This rod guides a sliding safety hook, carries the hook's return spring and stops the hook at the end of its stroke. It is held at one end only, in a 5.2 mm hole through a 2.5 mm upright plate. Take all distances from that plate's near face.

The hook is 2.5 mm thick and has a 6.3 mm hole. Its near face must stop at 32.4 mm when released. The handle pushes it out to 46.4 mm, and at most to 48.9 mm.

Beyond the hook sits a compression spring, 7.1 mm inside and 8.5 mm outside. It must be 31 mm long with the hook at 46.4 mm, and it then presses about 8 N (25 mm × 0.32 N/mm). The spring and hook are slid on from the free end. A fixed plate stands at 97.5 mm. The unit is used indoors, and we build 2,000 a year with one rod in each.

One step can do the stopping, so no separate collar is needed. The rod is turned from 8 mm bright bar in free-cutting steel, then zinc plated. Its first 32.4 mm keeps the bar's own diameter.

There it drops to a 6 mm neck. The neck runs in the hook's 6.3 mm hole and inside the 7.1 mm spring. The step stands 0.85 mm proud of the hole all round, enough to stop a hook pushed only by its spring.

The spring's far end must lie at 46.4 + 2.5 + 31 = 79.9 mm. A groove there, 4 mm in diameter and 0.75 mm wide, takes a standard E-clip. The clip is 9 mm across, so it covers the spring's end. Another 2 mm of rod backs the groove.

The fixed end has 10 mm of M5 thread: 2.5 mm for the plate, about 6.2 mm for a locking nut and a little over. The neck side is 50 mm long, over eight diameters, so it is turned against the tailstock.

CAD program (CadQuery, mm):

```python
"""Upper rod."""

from math import cos, radians, sin
import cadquery as cq

PLATE = 2.5
PIVOT = (-33, 63)
ON = 15
NOSE = (57, 56)
NOSE_R = 4
ROD_X = 50
ROD_D = 8
ROD_NECK = 6
ROD_THREAD = 10
HOOK_RETURN = 14
HOOK_SPRING = 31
CLIP_SEAT, CLIP_GROOVE, CLIP_END = 4, 0.75, 2  # DIN 6799


def turned(point, angle, about=(0, 0)):
    c, s = cos(radians(angle)), sin(radians(angle))
    return about[0] + point[0] * c - point[1] * s, about[1] + point[0] * s + point[1] * c


HOOK_X = turned(NOSE, ON, PIVOT)[0] - NOSE_R
UPPER_ROD_STEP, UPPER_ROD_GROOVE = ROD_X - HOOK_X - HOOK_RETURN, ROD_X - HOOK_X + PLATE + HOOK_SPRING

rod = (
    cq.Workplane("XY")
    .circle(ROD_D / 2).extrude(-UPPER_ROD_STEP)  # its step stops the hook
    .faces("<Z").workplane().circle(ROD_NECK / 2).extrude(UPPER_ROD_GROOVE - UPPER_ROD_STEP)
    .faces("<Z").workplane().circle(CLIP_SEAT / 2).extrude(CLIP_GROOVE)
    .faces("<Z").workplane().circle(ROD_NECK / 2).extrude(CLIP_END)
    .faces(">Z").workplane().circle(2.5).extrude(ROD_THREAD)  # M5
    .faces("<Z or >Z").edges().chamfer(0.5)
)

result = rod
```
